This is the fixed half of a current transformer's magnetic core, which closes over a busbar. Datum: the joint plane, midway between the legs.

- The other half meets it with two faces of 15 x 22 mm, centred 29 mm each side of the middle. The pair must close to 0.001 mm.
- A bobbin slides over each leg, reaching 23.2 mm above the joint; its bore narrows to 15.9 x 22.9 mm.
- Case ribs stand under the yoke at 29.7 mm and over it at 45.5 mm; the upper ones take up to 54 N. Others leave 22.8 mm across and 74 mm end to end.

The winding has 30 turns and needs 0.65 V at rated current, 50 Hz, with an error small enough for class 0.5. At five times rated current the core must already be saturating, to protect the meter. Indoor use, 20,000 a year.

Low error wants plenty of steel; protection wants little. I keep the full 15 x 22 mm section everywhere but one place.

The core is wound from grain-oriented strip, so flux follows the grain round the corners, then annealed, bonded and cut. Inside corners have a 5 mm radius and outside ones 20 mm, as the 15 mm build gives. At 0.65 V the density is 0.65 / (4.44 x 50 x 30 x 330 mm²) = 0.3 T.

At about 2 T that section would still deliver 6.8 times the rated voltage. A 10 mm hole through the middle of the yoke leaves 6 mm of strip on each side, 180 mm² in all, and this neck saturates first. At rated current it runs at only 0.54 T. The hole is drilled before the faces are ground and lapped, and no burr may bridge its layers.

The core's own error is still an estimated 1 %, too much for class 0.5 with a full 30 turns. So at the ratio test one of the winding's four strands is taken back a turn: 29.75 turns offset 0.25 / 30 = 0.8 %, which leaves about 0.2 %.

The yoke spans 30.5 to 45.5 mm, so it seats on the upper ribs and clears the lower ones by 0.8 mm.

CAD program (OpenSCAD, mm):

```openscad
// Upper core. The origin is midway between the legs, 37 mm below the joint plane.

$fn = 96;

WIDTH = 89;
HEIGHT = 111;
CUT_Z = 37;
CORE_BUILD = 15;
CORE_STRIP = 22;
EYE_W = 43;
EYE_BOTTOM = 27;
EYE_TOP = 67.5;
EYE_R = 5;
YOKE_HOLE = 10;  // the steel beside it saturates first and limits the meter's current in a fault: security factor 5
CORE_BOTTOM = EYE_BOTTOM - CORE_BUILD;
CORE_TOP = EYE_TOP + CORE_BUILD;
eps = 0.01;

// A rectangle about an upright centre line.
module column(middle, width, v0, v1, radius = 0) {
    translate([middle, (v0 + v1) / 2])
        if (radius > 0)
            offset(r = radius)
                square([width - 2 * radius, v1 - v0 - 2 * radius], center = true);
        else
            square([width, v1 - v0], center = true);
}

// What lies between two heights of the wound ring.
module core_part(z0, z1) {
    rotate([90, 0, 0])
        linear_extrude(height = CORE_STRIP, center = true)
            intersection() {
                difference() {
                    column(0, EYE_W + 2 * CORE_BUILD, CORE_BOTTOM, CORE_TOP, EYE_R + CORE_BUILD);
                    column(0, EYE_W, EYE_BOTTOM, EYE_TOP, EYE_R);
                }
                column(0, WIDTH, z0, z1);
            }
}

difference() {
    core_part(CUT_Z, HEIGHT);
    translate([0, 0, EYE_TOP - eps])
        cylinder(h = CORE_BUILD + 2 * eps, r = YOKE_HOLE / 2);
}
```
